- Closes the belt case of a large screw actuator, and carries the fork by which this end of the actuator hangs.
- Datum: the screw's axis. The case reaches from x = -100 to 299 and y = ±100, with M10 threads at x = -70, 70 and 250, y = ±84.
- The fork stands on the outside, centred on the axis, with a foot of 146 x 88 mm that may lie either way round. It has a 24 mm pilot, 15 mm long, and four M12 screws at ±20 mm that reach 20 mm beyond its foot.
- The motor's shaft is at x = 199. Fitters must be able to turn it by hand; a push-in plug for a 40 mm hole is available.
- Pull and push: 21 kN in work, up to 85 kN if the actuator hits its end stop.
- Needed: 18 a year.

All of the actuator's thrust passes through this cover, so it is a structural plate: 20 mm of 6061-T6, milled to the case's outline of 399 x 200 mm.

Bending sets the thickness. When an end stop pulls with 85 kN, half of it goes to the M10 screws on either side, whose rows lie 84 - 20 = 64 mm outside the fork's: 42,500 x 64 = 2,720,000 N mm. Counting 200 mm of the plate's length, less two 12 mm holes, that is 2,720,000 / (176 x 20² / 6) = 232 MPa, and 6061-T6 yields at about 276 MPa. A plate of 18 mm would reach 286 MPa. In work, at 21 kN, the 20 mm plate bears 57 MPa.

The fork's threads are loaded less. In an end stop each M12 takes 85 / 4 = 21 kN. Over 20 mm of thread, counting half of the thread's cylinder, that is 21,000 / (π x 12 x 20 / 2) = 56 MPa. The holes are threaded right through and need no inserts.

A 24 mm bore takes the pilot, so the fork is centred on the screw's axis by its fit and not by its screws.

The six M10 screws are sunk in 18 mm counterbores, 11 mm deep. Those beside the fork clear its foot by at least 19 mm whichever way it is turned. A 40 mm hole over the motor's shaft lets a fitter turn the drive by hand.

The model, in CadQuery:

```python
"""Ram lid."""

import cadquery as cq

SIDES = (-1, 1)


def grid(x, y, x0=0, y0=0):
    """The four corners of a rectangle, x and y either side of its centre."""
    return [(x0 + i * x, y0 + j * y) for i, j in ((-1, -1), (1, -1), (1, 1), (-1, 1))]


CLEAR = {3: 3.4, 5: 5.5, 6: 6.6, 8: 9, 10: 11, 12: 13.5, 20: 22}
HEAD = {3: 5.5, 5: 8.5, 6: 10, 8: 13, 10: 16, 12: 18, 20: 30}  # ISO 4762
LEAD_IN = 0.5  # chamfer on bores and spigots


class Ram:
    name = "Ram"
    fork_screw, fork_holes = 12, grid(20, 20)
    pilot = 24
    lid, width, back, centres, peep = 20, 200, 100, 199, 40
    lid_screw, lid_holes = 10, [(x, s * 84) for x in (-70, 70, 250) for s in SIDES]


a = Ram

length = a.back + a.centres + a.width / 2

result = (
    cq.Workplane("XY")
    .moveTo(length / 2 - a.back, 0)
    .rect(length, a.width)
    .extrude(a.lid)
    .edges("|Z")
    .fillet(4)
    .faces("<Z")
    .workplane(origin=(0, 0, 0))
    .pushPoints(a.lid_holes)
    .cboreHole(CLEAR[a.lid_screw], HEAD[a.lid_screw] + 2, a.lid_screw + 1)
    .faces("<Z")
    .workplane(origin=(0, 0, 0))
    .pushPoints(a.fork_holes)
    .hole(a.fork_screw)
    .faces("<Z")
    .workplane(origin=(0, 0, 0))
    .cskHole(a.pilot, a.pilot + 2 * LEAD_IN, 90)
    .faces("<Z")
    .workplane(origin=(0, 0, 0))
    .pushPoints([(a.centres, 0)])
    .cskHole(a.peep, a.peep + 2 * LEAD_IN, 90)  # to turn the motor by hand
)
```
